- Holds a lithium battery in each side tube of an underwater drone, and stops it from sliding or turning.
- Tube: raw bore, 44.9 mm at least, but 46 mm in the sealing ends, which reach 4 mm past each cap's end. It slides on over the loaded part.
- Datum: the tube's axis and the end of the front cap. The rear cap's end lies 240 mm behind it. That cap is hollow, 39 mm in the bore, with a step 10 mm further in. In the step is a hole, 4.5 mm across and 4 mm deep, 17.1 mm below the axis.
- Battery: 106 x 34 x 26 mm, its long edges rounded to 3 mm, 185 g, stuck down on 1 mm tape 25 mm wide. Its middle belongs 63 mm behind the datum, for balance. Plugs leave its rear end.
- Wires run the tube's full length, above the battery and behind it.
- Load: three times the battery's weight, 5.4 N, any way.
- A cell may fail hot. 4,000 a year.

A 34 x 26 mm battery nearly fills a 44.9 mm bore, so the floor lies as low as it can: 1.6 mm thick and 26.4 mm wide, its underside 17.9 mm below the axis. The battery overhangs it on both sides.

Three bulkheads are rounded to 44.6 mm to pass the raw bore, so the tube needs no machining between its sealing ends. Once the tube is home, only the middle one lies in the raw bore. The outer two stand in the 46 mm ends with 0.7 mm of play all round, so the sled can shift a little there. The sled is 0.3 mm short of each cap, and the caps trap it without a screw. At the rear the floor narrows to a tongue 3.7 mm wide, which enters the hole in the cap's step and stops the sled from turning.

A slot 22 mm wide through the bulkheads passes the wires. Between the middle and rear bulkheads, where the floor stands alone, two rails 5 mm high stiffen it. The 36 mm from the battery to the middle bulkhead have none; there the load bends the floor with about 7 MPa, which PC-ABS bears easily.

It is moulded in flame-retardant PC-ABS because of the cells. Rails and floor are about equally thick, but draft thickens the bulkheads from 1.6 mm at the top to 2.2 mm at the floor, so their feet cool last and may leave sink marks underneath, which do no harm. The inside corners above the floor have 0.8 mm radii. Sharp ones remain where the edges of floor and tongue meet the bulkheads; a side load of 5.4 N, 2.3 mm below the axis, puts only 0.7 N on the tongue.

CAD program (build123d, mm):

```python
"""Sled. Slides in the tube on three bulkheads and lies between the caps; a tongue in the rear (motor) cap keeps it upright.

x runs aft, and z up from the tube's axis. The datum, the end of the front (lamp) cap, is at x = 62.
"""

import math
from build123d import *

LENGTH = 430
SIDES = (-1, 1)  # port, starboard
DRAFT = 0.6
ROOF = 48
SIDE_X = (50, 314)
SPIGOT = 12
MOTOR_CAP_STEP = 312
SLED_T, SLED_Z, SLED_W, SLED_D, SLED_TOP, SLED_PLAY = 1.6, -17.9, 26.4, 44.6, 14, 0.3
SLED_MIDDLE, SLED_SLOT, SLED_RAIL = 215, (22, -8), (11.2, 5)  # the middle bulkhead; width and floor of the wires' way; y and height of the rails
PEG_D = 4.5
PEG_L = 4


def turned(*profile):
    """A profile of (radius, z), revolved."""
    with BuildPart() as body:
        with BuildSketch(Plane.XZ):
            Polygon(*profile, align=None)
        revolve(axis=Axis.Z)
    return body.part


def pin(x, y, d, z0, z1, draft=DRAFT, turn=-110):
    """A drafted round that is d across at z0 and grows toward z1."""
    return Pos(x, y) * Rot(Z=turn) * turned((0, z0), (d / 2, z0), (d / 2 + abs(z1 - z0) * math.tan(math.radians(draft)), z1), (0, z1))


def rib(x, y, length, width, z0, z1=ROOF, angle=0, draft=DRAFT):
    """A drafted block that has its size at z0 and grows toward z1."""
    with BuildPart() as body:
        with BuildSketch(Plane((x, y, z0))):
            Rectangle(length, width, rotation=angle)
        extrude(amount=z1 - z0, taper=-draft)
    return body.part


def along(y=0, z=0, x=0, turn=0):
    """The place of a round piece whose axis runs aft."""
    return Pos(x, y, z) * Plane.YZ.location * Rot(Z=turn)


def rod(d, x0, x1, y=0, z=0):
    return along(y, z) * pin(0, 0, d, x0, x1, 0)


LAMP_END = SIDE_X[0] + SPIGOT
SLED_X = (LAMP_END + SLED_PLAY, SIDE_X[1] - SPIGOT - SLED_PLAY)

(fore, aft), peg = SLED_X, PEG_D / 2 - 0.4
walls = (fore + 1.1, SLED_MIDDLE, aft - 1.1)
half = [(walls[0], SLED_W / 2), (walls[2], SLED_W / 2), (walls[2], 7), (MOTOR_CAP_STEP - 1, peg), (MOTOR_CAP_STEP + PEG_L - 2, peg), (MOTOR_CAP_STEP + PEG_L - 1, peg - 0.6)]
with BuildPart() as body:
    add([rib(x, 0, SLED_T, SLED_D + 2, SLED_TOP, SLED_Z, draft=0.55) for x in walls])
    add(rod(SLED_D, fore - 1, aft + 1), mode=Mode.INTERSECT)
    add(rib(SLED_MIDDLE, 0, LENGTH, *SLED_SLOT, draft=3), mode=Mode.SUBTRACT)
    with BuildSketch(Plane.XY.offset(SLED_Z)):
        Polygon(*((x, -y) for x, y in half), *half[::-1], align=None)
    extrude(amount=SLED_T)
    add([rib((walls[1] + walls[2]) / 2, side * SLED_RAIL[0], walls[2] - walls[1], SLED_T, SLED_Z + SLED_T + SLED_RAIL[1], SLED_Z + 1) for side in SIDES])
    fillet([edge for edge in body.edges().filter_by(Edge.is_interior) if edge.center().Z > SLED_Z + SLED_T - 0.1], SLED_T / 2)

result = body.part
```
